This is the outlet end of a needle valve for glue at up to 6 bar. It screws into the valve body from below and takes disposable needles. Datum: the shoulder that meets the body, z up, mm.
- Body: M14 × 1 thread, 9.5 deep. An O-ring lies round it in a recess 18.2 in diameter, closed by the shoulder. The body is 25 square.
- A plastic guide bush, 10.08 in diameter, presses in 5 deep from the top. Glue comes through it by holes within a circle of 8.4.
- A plastic valve seat, 7.58 in diameter and 4 high with a 1.6 outlet, presses in with its underside at z −12.
- A 3.95 needle runs through the bush and closes on the seat, so the two must be in line. It presses with 34 N.
- Outlet: male Luer slip, ISO 80369-7, 8 long, 3.96 at the tip.
- Tip no lower than z −30.
- 300 a year; cleaned often.

What matters most is that the needle meets its seat squarely. Guide bush and seat therefore share this one piece, and their bores, 10 and 7.5 mm, are cut in one pass. A turned part gives that directly. The material is stainless 303, which resists glue and cleaning and machines well.

Between the two seats the bore is 8.5 mm, just wider than the circle of the bush's holes, so the step does not cover them. A short taper leads the valve seat into its pocket.

Outside, a 23 mm barrel covers the O-ring's recess. The ring does the sealing, so hand tightness is enough and the barrel stays plain and easy to wipe. A 2 mm groove behind the thread lets the shoulder close fully.

Below the barrel a cone runs down to the Luer tip and its collar. The tip ends at z −24. The 1.6 mm outlet leaves nearly 1.2 mm of wall at the tip.

A plain taper alone is not safe at full pressure. At 6 bar the glue pushes a disposable needle off with about 8 N (0.6 MPa on a circle of 4.2 mm), and a plain taper holds it only by friction, on a cone that may be wet with glue. The tip therefore has the collar of a male Luer lock, to ISO 80369-7: an 8 mm double-start inner thread with a lead of 5 mm, round the taper. The collar is 11 mm outside and runs from the cone down to z −21.5, so the tip stands 2.5 mm out of it. It holds only needles with lugs on their hubs.

The thread stops 2 mm short of the collar's floor, at z −18, where its tool runs out. A hub is about 4.3 mm wide at its mouth and seats at about z −18.3, so some 3 mm of thread lies round it. The collar is bored to about 7 mm, the width between the thread's crests, before the thread is cut. That leaves a gap of only 1.3 mm round the taper at the floor, so it needs tools ground for it. The collar also takes a brush to clean, and the barrel is held while a needle is unscrewed, so that the nozzle stays tight.

CAD program (FreeCAD, mm):

```python
"""Nozzle."""

import FreeCAD as App
import Part
from FreeCAD import Vector

LEAD_IN, RELIEF = 0.3, 2  # chamfer of a seat; groove at the end of a turned thread
NOZZLE_D, NOZZLE_BARREL, NOZZLE_CONE, NOZZLE_L = 23, 10, 16, 24
NOZZLE_THREAD, NOZZLE_SPIGOT = 14, 8  # M14 x 1
LUER_TIP, LUER_TAPER = 3.96, 0.06  # ISO 80369-7 male Luer slip, 8 long
LOCK_D, LOCK_THREAD, LOCK_END = 11, 8, 21.5  # Luer lock collar; its double-start inner thread, lead 5, ends RELIEF short of the floor
SEAT_Z = -12
OUTLET_D = 1.6
NOZZLE_BORE = 8.5
SEAT_D = 7.5
SEAT_H = 4
BUSH_D = 10
BUSH_SEAT = 5


def turned(profile):
    """Revolves corners (r, z) about the z axis."""
    points = [Vector(r, 0, z) for r, z in profile]
    face = Part.Face(Part.makePolygon(points + points[:1]))
    return face.revolve(Vector(0, 0, 0), Vector(0, 0, 1), 360)


def nozzle_skin():
    """From the shoulder down to the tip."""
    root = LUER_TIP + LUER_TAPER * (NOZZLE_L - NOZZLE_CONE)
    return [(NOZZLE_D / 2, 0), (NOZZLE_D / 2, -NOZZLE_BARREL), (LOCK_D / 2, -NOZZLE_CONE), (LOCK_D / 2, -LOCK_END),
            (LOCK_THREAD / 2, -LOCK_END), (LOCK_THREAD / 2, -NOZZLE_CONE), (root / 2, -NOZZLE_CONE), (LUER_TIP / 2, -NOZZLE_L)]


def nozzle_bore():
    """From the threaded end down: the seats of guide bush and valve seat, bored in one pass."""
    top, bush, bore, pocket = NOZZLE_SPIGOT, BUSH_D / 2, NOZZLE_BORE / 2, SEAT_D / 2
    return [(bush + LEAD_IN, top), (bush, top - LEAD_IN), (bush, top - BUSH_SEAT), (bore, top - BUSH_SEAT),
            (bore, SEAT_Z + SEAT_H + 1.5), (pocket, SEAT_Z + SEAT_H), (pocket, SEAT_Z)]


r, top = NOZZLE_THREAD / 2, NOZZLE_SPIGOT
nozzle = turned([*nozzle_skin(), (OUTLET_D / 2, -NOZZLE_L), (OUTLET_D / 2, SEAT_Z), *nozzle_bore()[::-1],
                 (r - 0.7, top), (r, top - 0.7), (r, RELIEF), (r - 0.8, RELIEF), (r - 0.8, 0)])

result = nozzle
Part.show(result)
```
